- One of two side members of a model submarine's lifting arm, outside the hull.
- Datum: the arm's axle; x forward, z down, in mm, with the arm at rest. x then points 10.5° above the hull's axis.
- Keyed to two 4.75 mm cross axles with 1.8 mm ribs: the drive axle at (0, 0) and the gripper's crossbar at (65, 33). Both axles run the full width of an 8 mm lane.
- Torque at the drive axle: about 110 N mm per member at the working pressure of 2 bar, and about 180 N mm at the pump's limit of 3 bar.
- The cockpit window lies behind it in side view: a half dome of 23.8 mm radius centred at (13.3, 3.1), facing forward along the hull's axis. Most of it should stay visible.
- A 4 mm air hose must pass through the member twice, once about a third of the way along and once near the crossbar.
- It swings 158°. Two a year.

A straight member would run across the window. I go round it instead: 16 mm down, 24 mm at 45°, then 48 mm forward to the crossbar. The long leg passes below the dome, and only the window's lower rear corner is covered.

Each end has a cross hole, tight by 0.03 mm over the rib tips only, with a relief slot behind it so that the brittle end can spring. The hose passes through a slot 4.85 mm wide in the sloping leg and through the last round hole, 8 mm from the crossbar. The other round holes keep the 8 mm pitch.

The section is 7.4 x 7.8 mm. At the first round hole, 180 N mm gives only about 4 MPa, so resin is strong enough.

It is printed flat, so the layers run along all three legs and none is bent across them.

The part in CadQuery (millimetres):

```python
"""Arm beam.

The origin is the arm's axle, at mid-thickness. Here x points aft and y up, against the brief's x forward and z down, so the crossbar is at (-65, -33).
"""

import math
import cadquery as cq

P = 8  # hole and stud pitch
TIP_GRIP = 0.03  # a printed cross hole grips only the tips of the axle's ribs, and its flanks have the axle's size
RELIEF_X, RELIEF_W, RELIEF_L = 2.6, 1, 4.8  # slot behind the cross hole at a beam's end, which lets its jaws spring
BEAM_W = 7.4
BEAM_T = 7.8
HOLE_D = 4.85
RECESS_D, RECESS_DEPTH = 6.2, 0.8  # counterbore for a pin's collar and lips
RING_D, WEB_W, WEB_SINK = 7.1, 5.4, 0.5  # sunk web between the holes
AXLE_D, AXLE_RIB = 4.75, 1.8
ARM_BEND = 3 * P * math.sin(math.radians(45))
ARM_PATH = [(0, 0), (0, -2 * P), (-ARM_BEND, -2 * P - ARM_BEND), (-ARM_BEND - 6 * P, -2 * P - ARM_BEND)]


def heading(a, b):
    return math.degrees(math.atan2(b[1] - a[1], b[0] - a[0]))


def along(a, b):
    """The holes from a to b, one pitch apart."""
    steps = round(math.dist(a, b) / P)
    return [tuple(u + (v - u) * k / steps for u, v in zip(a, b)) for k in range(steps + 1)]


def bars(legs, width, start, end):
    """Round-ended bars along the legs, from z = start to z = end."""
    body = cq.Workplane("XY")
    for a, b in legs:
        bar = (
            cq.Workplane("XY", origin=((a[0] + b[0]) / 2, (a[1] + b[1]) / 2, start))
            .slot2D(math.dist(a, b) + width, width, heading(a, b))
            .extrude(end - start)
        )
        body = body.add(bar) if not body.vals() else body.union(bar)
    return body


root, elbow, knee, tip = ARM_PATH
legs = [(root, elbow), (elbow, knee), (knee, tip)]
middle = along(elbow, knee)[1:3]
pins = along(root, elbow)[1:] + along(knee, tip)[:-1]
axles = [root, tip]
top = BEAM_T / 2

# sunk web between the holes
rings = (
    cq.Workplane("XY", origin=(0, 0, top - WEB_SINK))
    .pushPoints(pins + axles)
    .circle(RING_D / 2)
    .extrude(WEB_SINK)
)
web = (
    bars(legs, WEB_W, top - WEB_SINK, top)
    .cut(rings)
    .cut(bars([middle], RING_D, top - WEB_SINK, top))
)

# slots behind the cross holes
reliefs = (
    cq.Workplane("XY")
    .moveTo(root[0], root[1] - RELIEF_X).rect(RELIEF_L, RELIEF_W)
    .moveTo(tip[0] + RELIEF_X, tip[1]).rect(RELIEF_W, RELIEF_L)
    .extrude(P / 2, both=True)
    .edges("|Z").fillet(0.3)
)

# cross holes for the axles
axle_holes = (
    cq.Workplane("XY").pushPoints(axles).rect(P, AXLE_RIB).extrude(P / 2, both=True)
    .union(cq.Workplane("XY").pushPoints(axles).rect(AXLE_RIB, P).extrude(P / 2, both=True))
    .intersect(cq.Workplane("XY").pushPoints(axles).circle((AXLE_D - TIP_GRIP) / 2).extrude(P / 2, both=True))
)

result = (
    bars(legs, BEAM_W, -top, top)
    .cut(web)
    .cut(web.mirror("XY"))
    .cut(bars([middle], HOLE_D, -P / 2, P / 2))
    .cut(reliefs)
    .cut(axle_holes)
    # pin holes, recessed on both faces
    .copyWorkplane(cq.Workplane("XY", origin=(0, 0, top)))
    .pushPoints(pins)
    .cboreHole(HOLE_D, RECESS_D, RECESS_DEPTH)
    .copyWorkplane(cq.Workplane("XY", origin=(0, 0, -top)))
    .pushPoints(pins)
    .circle(RECESS_D / 2)
    .cutBlind(RECESS_DEPTH)
)
```
